Plant staff must be able to see a drive's live terminals yearly without touching them; 2,000 a year. With x from the cabinet's middle, z from the terminal row and depth behind the front rim, the mains studs' tips lie 33 mm deep at x -129 to -66, with a live filter above them up to z 231, where a flush cross rail begins; the other studs' tips lie 59 mm deep at x -31 to 129, and control cables need 40 mm of depth in front of them. M5 posts stand flush with the rim at (-49, -92) and 46 mm deep at (140, -92), (-28, 85) and (97, 85); the rim's inner edges are at x ±147, but at x ±127 within 21 mm of each latch's height; a gasket lies beyond x -151, the side wall is at x 163, and cover latches at x -136, z 47 and 218, need 15 mm above and below them and 9 mm to either side. From z 99 up, a wall at x -39 closes the filter's right side to 1 mm behind the rim, and a deck and its guard cover the live parts to the right of it.

Seeing without touching asks for a clear sheet, and flame-retardant polycarbonate also takes knocks. I cut it from 2 mm sheet on a steel-rule die and bend it hot, which needs only a cheap tool.

The two depths make it a step. The left part lies on the rim, in front of the mains studs, which reach further forward, and runs on up over the filter until it laps the cross rail by 5 mm. At x -39.5 the sheet turns back 46 mm. The right part then lies 13 mm in front of the other studs' tips and leaves 44 mm for the control cables. It stops at z 97, just above its upper posts.

The left edge laps the rim by only 1.5 mm, to stay off the gasket, and is cut back 16 mm above and below the middle latch and from 16 mm below the upper one. There it ends at x -125, 2 mm from the widened rim, so no finger gets in. The right edge reaches x 156, behind the rim, so no finger gets round it. To fit it, the right edge goes in first and the left swings home.

CAD program (build123d, mm):

```python
"""Terminal shield.

X and Y are the brief's x and z. Z points toward the viewer, from the right part's back, 46 mm behind the rim.
In the code, z counts from the cabinet's foot and d from the wall outward.
"""

from build123d import *

def grid(xs, zs):
    return [(x, z) for z in zs for x in xs]


def pair(offset, middle=0):
    return (middle - offset, middle + offset)


CLEAR = {3: 3.4, 4: 4.5, 5: 5.5, 6: 6.6, 8: 9, 10: 10.5}
WIDTH = 330
HEIGHT = 865
HALF = WIDTH / 2
SHEET, PLATE = 1.5, 3  # every bend has an inside radius of one thickness
INNER = HALF - SHEET
BOX_BOTTOM, BOX_TOP, SEAM = 30, 830, 457
DUCT = 135  # depth of the air duct; the heat sink's face lies here
BAY = DUCT + SHEET  # back of the sealed compartment
RIM = 290
GUIDE = 27
GLAND_D = 233
FOAM_SET = 2
GLAND_PLATE_Z = BOX_BOTTOM - FOAM_SET - PLATE
COVER_GAP = 0.5
UPPER_SPAN, LOWER_SPAN = (SEAM + COVER_GAP, BOX_TOP), (BOX_BOTTOM, SEAM - COVER_GAP)
LOWER_FIXING_Z = (71, 242, 413)
EAR_X = 127
KEYPAD_Z = 562.5
BEZEL_FACE = 313
POCKET_FLOOR = 300
FOIL_SIZE, FOIL_BAR = (76, 46.5), 3
FOIL = 0.25
FOIL_Z = pair((FOIL_SIZE[1] + FOIL_BAR) / 2, KEYPAD_Z)  # keys, display
KEYS_Z = 543.5
BOARD = 1.6
KEYPAD_BOARD_FACE = 305.5
FAN_D = 80
TRAY_Z = 795
LEDGE_D = pair(35, FAN_D)
SINK_Z = 415
MODULE_HEIGHT = 30
INVERTER_Z = 350
BUS = DUCT + MODULE_HEIGHT  # level of every module, capacitor and choke terminal
CAN_Z = (108, 200)
BAR = 3
LINK = 2.5
FILM = 0.5
PLUS_LEVEL = BUS + LINK + FILM
TERMINAL_Z = 195
BLOCK_X = (-97.5, 0, 97.5)
SPACER = 50
SHIELD_SPACER = 55
SHELF_SHEET = 2.5
SHELF = BAY + SPACER  # underside of the terminal plate
SHELF_TOP = SHELF + SHELF_SHEET
SHELF_SPACERS = grid(pair(140), (103, 160))
BLOCK_HEIGHT = 17
RISER = 26
RISER_Z = (160, 240)
MOTOR_LEVEL = SHELF_TOP + BLOCK_HEIGHT
MAINS_LEVEL = MOTOR_LEVEL + RISER
SHIELD_POSTS, LONG_POST = [SHELF_SPACERS[1], *grid((-28, 97), [280])], (-49, 103)  # all clear of the lugs
LINK_GUARD_Z = (50, 167)
SHIELD_D = SHELF_TOP + SHIELD_SPACER
SHIELD_X, SHIELD_Z, SHIELD_STEP, LATCH_ROOM = (-148.5, 156), (94, 292, 431), -39.5, 16
DECK = SHELF_TOP + SPACER
DECK_HALF = 108
DECK_LEG_Z = 575
STIRRER = (56, 560)
GUARD = 2
DATUM = {
    "side": (HALF, HEIGHT / 2, 0), "back plate": (0, HEIGHT / 2, SHEET), "top flange": (0, HEIGHT, 0), "bottom flange": (0, 0, 0),
    "partition": (0, SINK_Z, DUCT), "roof": (0, BOX_TOP, DUCT), "floor": (0, BOX_BOTTOM, DUCT), "air guide": (0, BOX_BOTTOM, GUIDE),
    "earth rail": (0, BOX_BOTTOM + SHEET, SHELF), "fan ledge": (INNER, TRAY_Z, sum(LEDGE_D) / 2), "rail seat": (0, SEAM, RIM - 2 * SHEET),
    "cross rail": (0, SEAM, RIM), "grille": (0, BOX_BOTTOM, DUCT / 2), "gland plate": (0, GLAND_PLATE_Z, GLAND_D), "fan tray": (0, TRAY_Z, FAN_D),
    "upper cover": (0, sum(UPPER_SPAN) / 2, RIM), "lower cover": (0, sum(LOWER_SPAN) / 2, RIM),
    "bezel": (0, KEYPAD_Z, POCKET_FLOOR), "key foil": (0, FOIL_Z[0], BEZEL_FACE - FOIL), "display foil": (0, FOIL_Z[1], BEZEL_FACE - FOIL),
    "key mat": (0, KEYS_Z, KEYPAD_BOARD_FACE), "keypad board": (0, KEYPAD_Z, KEYPAD_BOARD_FACE - BOARD),
    "sink": (0, SINK_Z, DUCT), "minus plate": (0, INVERTER_Z, BUS), "middle plate": (0, sum(CAN_Z) / 2, BUS),
    "film": (0, INVERTER_Z, BUS + LINK), "plus plate": (0, INVERTER_Z, PLUS_LEVEL),
    "terminal plate": (0, TERMINAL_Z, SHELF), "riser": (BLOCK_X[0], TERMINAL_Z, SHELF_TOP), "shield": (0, TERMINAL_Z, SHIELD_D),
    "core case": (BLOCK_X[0], RISER_Z[1], MAINS_LEVEL + BAR / 2), "deck": (0, DECK_LEG_Z, DECK),
    "guard": (DECK_HALF, INVERTER_Z, DECK + SHEET), "filter guard": (SHIELD_STEP, INVERTER_Z, DECK + SHEET),
    "stirrer plate": (*STIRRER, DECK + SHEET), "link guard": (0, LINK_GUARD_Z[0], SHELF_TOP + GUARD / 2),
}
CUT, KEEP = Mode.SUBTRACT, Mode.INTERSECT


def front(datum, d=None):
    """Sketch in (x, z) at depth d; it extrudes toward the viewer."""
    return Plane((-datum[0], -datum[1], 0 if d is None else d - datum[2]), x_dir=(1, 0, 0), z_dir=(0, 0, 1))


def level(datum, z):
    """Sketch in (x, d) at height z; it extrudes downward."""
    return Plane((-datum[0], z - datum[1], -datum[2]), x_dir=(1, 0, 0), z_dir=(0, -1, 0))


def holes(points, diameter, mode=CUT):
    with Locations(*points):
        Circle(diameter / 2, mode=mode)


def outline(points, radii=(), mode=Mode.ADD):
    """A closed figure; radii round its corners in turn."""
    clockwise = sum(a[0] * b[1] - b[0] * a[1] for a, b in zip(points, [*points[1:], points[0]])) < 0
    with BuildSketch() as figure:
        Polygon(*(points[::-1] if clockwise else points), align=None)
        for point, radius in zip(points, radii):
            if radius:
                fillet(figure.vertices().sort_by_distance((*point, 0))[0], radius)
    add(figure.sketch, mode=mode)


def headings(path):
    return [(Vector(b) - Vector(a)).normalized() for a, b in zip(path, path[1:])]


def beside(path, gap):
    """The path moved to its left, with mitred corners."""
    normals = [Vector(-way.Y, way.X) for way in headings(path)]
    shifts = [(a + b) * (gap / (1 + a.dot(b))) for a, b in zip([normals[0], *normals], [*normals, normals[-1]])]
    return [(u + shift.X, v + shift.Y) for (u, v), shift in zip(path, shifts)]


def folded(path, thickness):
    """Section of a bent sheet. The path is one of its faces; the metal lies to its left."""
    ways = headings(path)
    near = [2 * thickness if a.cross(b).Z > 0 else thickness for a, b in zip(ways, ways[1:])]
    far = [3 * thickness - radius for radius in near]
    outline([*path, *beside(path, thickness)[::-1]], [0, *near, 0, 0, *far[::-1], 0])


# Keeps fingers off the power terminals and the filter. Over the mains it lies on rim and cross rail
# Over the other terminals it steps back, so that the control wires run in front of it
datum, (left, right), (low, step, high), edge = DATUM["shield"], SHIELD_X, SHIELD_Z, 2 - EAR_X
(below, above), last, wing = pair(LATCH_ROOM, LOWER_FIXING_Z[1]), LOWER_FIXING_Z[2] - LATCH_ROOM, SHIELD_STEP - 2 * GUARD
with BuildPart() as shield:
    with BuildSketch(level(datum, high)):
        folded([(left, RIM), (SHIELD_STEP, RIM), (SHIELD_STEP, SHIELD_D), (right, SHIELD_D)], GUARD)
    extrude(amount=high - low)
    with BuildSketch(front(datum)):
        outline([(left, low), (right, low), (right, step), (wing, step), (wing, high), (edge, high), (edge, last), (left, last),
                 (left, above), (edge, above), (edge, below), (left, below)], [4, 4, 4, 1.5, *[4] * 8])
        holes([*SHIELD_POSTS, LONG_POST], CLEAR[5])
    extrude(amount=RIM + GUARD - SHIELD_D, mode=KEEP)

result = shield.part
```
